Design one half of the clamp that ties a drone's landing leg to a cross tube. The other half is its counterpart across the clamp plane, and four of yours go on each aircraft: 80,000 a year.

Take the leg's axis as y and the clamp plane as z = 0. The leg is a Ø22 tube, already bent and bolted in at both ends when the clamp goes on. The cross tube is Ø18. Its axis lies in the clamp plane and leaves the leg's axis at the origin, 5.3° from square at the rear legs and 6.3° at the front ones, toward −y. The tube starts about 16 mm out. Both tubes are drilled for M4 screws along z, at the origin and 32 mm out along the cross tube.

In a hard landing the leg pushes or pulls along the cross tube with about 165 N. Expect mud, fertiliser and hosing.

The leg can't be threaded through a closed ring, so the clamp splits along both tube axes. Each half is then a shallow trough that a plain two-part mould releases, and glass-filled nylon stands mud and fertiliser without a coating.

The leg's trough is 44 mm long with a bore of 22.4 mm and a 2.8 mm wall, which thins to 1.9 mm at the ends. The neck for the cross tube has a 3 mm wall and reaches 42 mm out, past the second screw. It leans 5.8°, midway between the rear and the front legs, and the 0.4 mm of play in the leg's bore takes up the half degree left at each. A 2.2 mm web fills the corners between them, where the leg tries to rock on the tube.

The face stands 0.3 mm back from the clamp plane. The two halves thus leave a 0.6 mm slit, and the screws can pull them onto the tubes before they meet. Since the screws pass through the tubes, the 165 N doesn't rely on friction.

Each screw hole has a flat boss of Ø9 mm as its seat, which also holds a nut's 8.1 mm corners. On the bare round backs a 7 mm head would touch only along a line, with 0.4 to 0.5 mm of air under its rim, so it would dig into the nylon and the screw would lose its pull. The bosses stand 0.1 mm above the crown, so that the crown can't stand proud of the flat. The other half needs the same two, and its designer is asked for them.

The model, in FreeCAD:

```python
"""Right tee half."""

import math
import FreeCAD as App
import Part
from FreeCAD import Vector

LEG_D = 22
CROSS_D = 18
CROSS_BOLT = 32
TEE_SKEW, TEE_EYE, TEE_NECK = 5.8, 28, 24


def outline(points, z=0, inset=0):
    """A closed convex polygon at height z, with its sides moved in by inset."""
    corners = []
    for k, p in enumerate(points):
        at = Vector(p[0], p[1], z)
        a, b = (Vector(*points[i % len(points)], z) - at for i in (k - 1, k + 1))
        half = a.getAngle(b) / 2
        inward = (a.normalize() + b.normalize()).normalize()
        corners.append(at + inward * (inset / math.sin(half)))
    return Part.makePolygon(corners + [corners[0]])


def pad(points, z0, z1, draft):
    """Extrudes a convex polygon from z0 up to z1; draft narrows it toward z1."""
    inset = (z1 - z0) * math.tan(math.radians(draft))
    return Part.makeLoft([outline(points, z0), outline(points, z1, inset)], True, True)


ALONG_X = App.Rotation(Vector(1, 1, 1), 120)  # z turned to +x
ALONG_Y = App.Rotation(Vector(1, 0, 0), 90)  # z turned to -y
TEE_SLIT = 0.3

neck = App.Rotation(Vector(0, 0, 1), TEE_SKEW)
slope = math.tan(math.radians(1))

# (radius, y) points revolved about y
profile = [(0, -23), (TEE_EYE / 2 - 1, -23), (TEE_EYE / 2, -16), (TEE_EYE / 2, 16), (TEE_EYE / 2 - 1, 23), (0, 23)]
eye = Part.Face(outline(profile)).revolve(Vector(0, 0, 0), Vector(0, 1, 0), 360)

tube = Part.makeCylinder(TEE_NECK / 2, 45)
tube.Placement = App.Placement(Vector(0, 0, 0), neck * ALONG_X)
web = pad([(8, -21), (38, -6), (36, 14), (8, 21)], 0, 2.5, 2)

seats = []
for x, crown in ((0, TEE_EYE / 2), (CROSS_BOLT, TEE_NECK / 2)):
    # a flat seat for the screw's head or nut
    seats.append(Part.makeCone(4.5, 4.5 - 2.1 * slope, 2.1, neck.multVec(Vector(x, 0, crown - 2))))

body = eye.multiFuse([tube, web] + seats).removeSplitter()
body = body.common(pad([(-42, -22), (42, -22), (42, 22), (-42, 22)], TEE_SLIT, 20, 2))

leg_bore = Part.makeCylinder((LEG_D + 0.4) / 2, 46, Vector(0, 0, -23))
leg_bore.Placement = App.Placement(Vector(0, 0, 0), ALONG_Y)
body = body.cut(leg_bore)

cross_bore = Part.makeCylinder(CROSS_D / 2, 46)
cross_bore.Placement = App.Placement(Vector(0, 0, 0), neck * ALONG_X)
body = body.cut(cross_bore)

for x in (0, CROSS_BOLT):
    body = body.cut(Part.makeCone(4.7 / 2 - 10 * slope, 4.7 / 2, 10, neck.multVec(Vector(x, 0, 5))))

result = body.removeSplitter().mirror(Vector(0, 0, 0), Vector(0, 1, 0))
Part.show(result)
```
